Ultra-clean gas lines on a crowded panel must turn a right angle between two tube ends. Each end is 6 mm in diameter with a 0.8 mm wall, and stands only 10 mm from the point where the two axes cross.

What the part has to do:
1. Be butt-welded to both ends. The welding head grips 6 mm of straight, round end on each side.
2. Keep the tube's 4.4 mm bore through the turn, with no pocket that can't be polished and rinsed.
3. Hold 10 bar and vacuum.
4. Clear a deck 9.5 mm below the axes.

The need is 1,500 a year.

A bent tube is the obvious answer, but it doesn't fit. A bend radius of 12 mm plus 6 mm of straight end takes 18 mm from the crossing, and there are 10. I mill the elbow from 316L bar instead.

An 8 mm cube sits at the crossing and takes 4 mm of each leg. That leaves exactly the 6 mm of round stub that the welding head needs. The stubs are 6 mm in diameter with a 4.4 mm bore, so they match the tube wall. Each leg is cut to 10.07 mm from the crossing, which makes the stub 6.07 mm long before welding. The weld takes up 0.07 mm of each end, so a leg cut to 10 mm would finish that much short.

Two straight drillings make the turn. One stops at the crossing, and the other runs 1.5 mm past it so that the bores open well into each other. Its drill point still leaves about 1.2 mm of metal at the back. The cube keeps 1.8 mm around the bores, and the stubs see only 1.0 x 2.2 / 0.8 = 2.8 MPa at 10 bar. Electropolishing finishes the inside.

CAD program (CadQuery, mm):

```python
"""Short elbow."""

from math import radians, tan
import cadquery as cq

POINT = tan(radians(31))  # a drill's point, per mm of radius
TUBE_D = 6
TUBE_WALL = 0.8
STUB = 6
CUBE = 8
SHORT_LEG = CUBE / 2 + STUB  # from the crossing, once welded
SHRINK = 0.07  # each end is cut so much longer; the weld takes that up
TUBE_BORE = TUBE_D - 2 * TUBE_WALL
PAST = 1.5  # a bore runs so far past the axis of the one that it meets


def drilled(start, d, depth):
    # a pointed bore along -Y, from y = start
    end = start - depth
    return (
        cq.Workplane("XY")
        .polyline([(0, start), (d / 2, start), (d / 2, end), (0, end - d / 2 * POINT)])
        .close()
        .revolve(360, (0, 0, 0), (0, 1, 0))
    )


branch = SHORT_LEG + SHRINK
leg = SHORT_LEG + SHRINK

body = (
    cq.Workplane("XY")
    .box(CUBE, CUBE, CUBE)
    .union(cq.Workplane("YZ").circle(TUBE_D / 2).extrude(branch))
    .union(cq.Workplane("XZ").circle(TUBE_D / 2).extrude(-leg))
    .cut(drilled(leg, TUBE_BORE, leg + PAST))
    .cut(drilled(branch, TUBE_BORE, branch).rotate((0, 0, 0), (0, 0, 1), -90))
)

result = body
```
